We need a removable cover for the service end of a robot joint. Take the joint axis as z, the side branch as +x, and their crossing as zero.

The housing is 116 mm across. Its rim lies in the plane z = 40 + x tan 18°. A foam seal, stuck to the cover, lies on this rim and must be squeezed to 1.6 mm. Beyond x = 48 the branch runs into the rim, so nothing can reach down past the rim there. Four M3 pillars end at z = 59.6, at radius 50 and at 45°, 135°, 225° and 315°. Wires arch up to z = 62 within 45 mm of the axis.

People work beside the arm and may bump into it. The joint must keep out dust and splashes to IP54, and technicians take the cover off for service. 12,000 a year.

At 12,000 a year a moulding pays for its tool, and PC-ABS takes knocks. The wall is 2.2 mm, with 1.2° draft.

The cap stands on the four pillars through 2 mm floors, so the pillars set the seal's 1.6 mm and not the screw torque. The screw heads sit in 6.6 mm pockets that are open to the side.

A bead round the edge reaches 1.2 mm down past the rim with 0.25 mm of play. It centres the cap and covers the seal. This overlap stops at x = 48, where the branch would be in its way, and its ends lean by 8° so that the mould can part along them.

The top is slightly crowned and reaches z = 71 on the axis. That leaves 68.8 mm inside on the axis, and still 63.7 mm at the low side, 45 mm out, so the wires stay clear. It falls by 5° away from the branch, and a 10 mm radius rounds its edge for the people beside it.

The part in CadQuery (millimetres):

```python
"""Large cap."""

import cadquery as cq
import math

r, rim, slant = 58, 40, 18
top, top_tilt, top_edge, crown = 71, 5, 10, 900
posts, post_r, skirt_end = (45, 135, 225, 315), 50, 48
# plate, encoders and board
plate_z, plate, pillar = 21, 3.04, 24
STANDOFF = 10
BOARD = 1.6
CAP_WALL, CAP_BEAD, CAP_BEAD_HIGH, CAP_POCKET, CAP_NOTCH, CAP_FLOOR, CAP_DRAFT = 2.2, 1.7, 2, 6.6, 5, 2, 1.2
CAP_SKIRT, CAP_PLAY, SKIRT_LEAN = 1.2, 0.25, 8  # the bead reaches down round the housing's rim: it centres the cap and hides the gasket
GASKET_SQUEEZED = 1.6
# heights that follow from the stack
plate_top = plate_z + plate
board_z = plate_top + STANDOFF
board_top = board_z + BOARD
cap_seat = board_top + pillar + CAP_FLOOR


def slope(degrees):
    return math.tan(math.radians(degrees))


def above_rim(lift):
    """All the space above the slanted plane of the rim, raised by lift."""
    rim_plane = cq.Plane(origin=(0, 0, rim), xDir=(1, 0, slope(slant)), normal=(-slope(slant), 0, 1))
    return cq.Workplane(rim_plane).workplane(offset=lift).rect(8 * r, 8 * r).extrude(4 * r)


def at_posts(z, radius=post_r):
    return cq.Workplane("XY", origin=(0, 0, z)).polarArray(radius, posts[0], 360, len(posts))


def cap_side(more, draft=CAP_DRAFT):
    low = rim - r * slope(slant) - 3
    low_r = r + 0.4 + more
    return (
        cq.Workplane("XZ")
        .polyline([(0, low), (low_r, low), (low_r - (top + 10 - low) * slope(draft), top + 10), (0, top + 10)])
        .close()
        .revolve(360, (0, 0, 0), (0, 1, 0))
    )


def cap_dome(inset):
    """The top is slightly crowned, and falls away from the branch."""
    ball = (
        cq.Workplane("XY")
        .sphere(crown - inset)
        .rotate((0, 0, 0), (0, 1, 0), -90)
        .translate((0, 0, -crown))
        .rotate((0, 0, 0), (0, 1, 0), -top_tilt)
        .translate((0, 0, top))
    )
    return cap_side(-inset).intersect(ball).edges("%BSPLINE").fillet(top_edge - inset)


def cap_outside():
    bead = (
        cap_side(CAP_BEAD - 0.4, CAP_DRAFT / 2)
        .cut(above_rim(GASKET_SQUEEZED + CAP_BEAD_HIGH))
        .faces(">Z")
        .edges()
        .fillet(0.6)
    )
    pocket = cq.Solid.makeCone(CAP_POCKET / 2, CAP_POCKET / 2 + 0.5, 20)
    pockets = at_posts(cap_seat).eachpoint(lambda loc: pocket.moved(loc), True)
    screw_holes = at_posts(cap_seat).circle(1.7).extrude(-CAP_FLOOR)
    # the screws' pockets are open to the side
    notches = at_posts(cap_seat).rect(top_edge, CAP_NOTCH, centered=(False, True)).extrude(20, taper=-CAP_DRAFT)
    return (
        cap_dome(0)
        .union(bead)
        .intersect(above_rim(-CAP_SKIRT))
        .cut(pockets)
        .cut(screw_holes)
        .cut(notches)
    )


def cap_inside():
    boss = CAP_POCKET + 3
    bosses = at_posts(cap_seat - CAP_FLOOR, post_r + 2).slot2D(4 + boss, boss).extrude(25, taper=-CAP_DRAFT)
    return cap_dome(CAP_WALL).cut(bosses)


def skirt_gap():
    """Over the branch the skirt ends short of the rim; its ends lean, so that the mould can part along them."""
    return (
        cq.Workplane("XY")
        .box(2 * r, 4 * r, 2 * r, centered=(False, True, True))
        .rotate((0, 0, 0), (0, 1, 0), SKIRT_LEAN)
        .translate((skirt_end, 0, rim + skirt_end * slope(slant)))
        .cut(above_rim(CAP_PLAY))
    )


def cap_rebate():
    """For the gasket and the housing's rim."""
    return (
        cq.Workplane("XY")
        .circle(r + CAP_PLAY)
        .extrude(top)
        .union(skirt_gap())
        .cut(above_rim(GASKET_SQUEEZED))
    )


result = cap_outside().cut(cap_rebate()).cut(cap_inside())
```
